Guides coupling water to the rail ahead of an ultrasonic probe.

- Datum: the tube's inlet, with y outward across the track and z up.
- Inlet: a push-in union for 10 mm tube, which grips the first 16 mm. The tube leaves it along +y.
- Support: one 10 mm clip, 12 mm wide, centred at y = 27.
- Outlet: a nozzle with an M6 thread 6 mm long, whose tip stands 12 mm beyond the tube's end. The jet must meet the middle of the rail head, at y = 96, z = −130.
- Keep the nozzle's tip at least 20 mm above the rail.
- A guide shoe moves at y = 30 to 60, up to z = −73. Stay out of that space.
- Flow about 1 ml/s under 0.05 bar. Rain, ballast dust and knocks.
- Quantity: 40 a year.

The tube has to hold its aim after a knock and must not rust, so I use 304 stainless steel, 10 mm outside with a 2.5 mm wall. The 5 mm bore is also the tapping size for M6, so the nozzle screws straight into the end and no fitting has to be welded on. At 1 ml/s the water moves at only 0.05 m/s, so the bore costs no useful head.

A straight run of 91 mm takes the union and the clip and carries the tube past the shoe. A 45° bend, 36 mm of straight and a 72° bend then turn it down and back, with 40 mm left for the thread. The jet leans 27° from upright and meets the rail at y = 96. The nozzle's tip stays 29 mm above it.

Both bends have a 20 mm radius, so one former makes them. They lie in one plane, so the same tube fits either side of the trolley.

The model, in build123d:

```python
"""Water tube."""

from collections import namedtuple
from build123d import *

X = Vector(1, 0, 0)
Y = Vector(0, 1, 0)
BASE = (Align.CENTER, Align.CENTER, Align.MIN)
LEAD_IN = 0.5
PITCH = {3: 0.5, 4: 0.7, 5: 0.8, 6: 1, 8: 1.25, 10: 1.5, 12: 1.75}
TAP_DRILL = {3: 2.5, 4: 3.3, 5: 4.2, 6: 5, 8: 6.8, 10: 8.5}
Hole = namedtuple("Hole", "kind d at way depth sunk head", defaults=(0, 0))


def tapped(m, at, way, depth, kind="tap"):
    return Hole(kind, m, Vector(at), way, depth)


def tap_drill_depth(hole):
    return hole.depth + 3 * PITCH[hole.d]


def aim(at, way):
    """The place whose z axis starts at a point and looks one way."""
    way = Vector(way).normalized()
    return Plane(origin=at, x_dir=Y if abs(way.X) > 0.99 else X - way * way.X, z_dir=way).location


def cut_holes(holes):
    for hole in holes:
        with Locations(aim(hole.at, hole.way)):
            Cylinder(hole.d / 2, hole.depth, align=BASE, mode=Mode.SUBTRACT)
            if hole.kind == "tap":
                Cylinder(TAP_DRILL[hole.d] / 2, tap_drill_depth(hole), align=BASE, mode=Mode.SUBTRACT)
            if hole.kind in ("ream", "dowel"):
                Cone(hole.d / 2 + LEAD_IN, hole.d / 2, LEAD_IN, align=BASE, mode=Mode.SUBTRACT)
            if hole.sunk:
                Cylinder(hole.head / 2, hole.sunk, align=BASE, mode=Mode.SUBTRACT)
            elif hole.head:
                Cone(hole.head / 2, hole.d / 2, (hole.head - hole.d) / 2, align=BASE, mode=Mode.SUBTRACT)


TUBE_D = 10
TUBE_WALL = 2.5
TUBE_R = 20
TUBE_FEEDS, TUBE_BENDS, NOZZLE_THREAD = (91, 36, 40), (45, 72), (6, 6)


def tube_path():
    """Starts along +y and bends down and back, so that the nozzle's jet meets the middle of the rail head."""
    with BuildLine() as path:
        run = Line((0, 0, 0), (0, TUBE_FEEDS[0], 0))
        for angle, feed in zip(TUBE_BENDS, TUBE_FEEDS[1:]):
            centre = run @ 1 + (run % 1).cross(X) * TUBE_R
            bend = ThreePointArc([centre + (run @ 1 - centre).rotate(Axis.X, -a) for a in (0, angle / 2, angle)])
            run = Line(bend @ 1, bend @ 1 + (bend % 1) * feed)
    return path.wire()


NOZZLE_SEAT = tapped(NOZZLE_THREAD[0], tube_path() @ 1, -(tube_path() % 1), NOZZLE_THREAD[1] + 2, "tap core")

with BuildPart() as tube:
    with BuildSketch(Plane.XZ):
        Circle(TUBE_D / 2)
        Circle(TUBE_D / 2 - TUBE_WALL, mode=Mode.SUBTRACT)
    sweep(path=tube_path())
    cut_holes([NOZZLE_SEAT])

result = tube.part
```
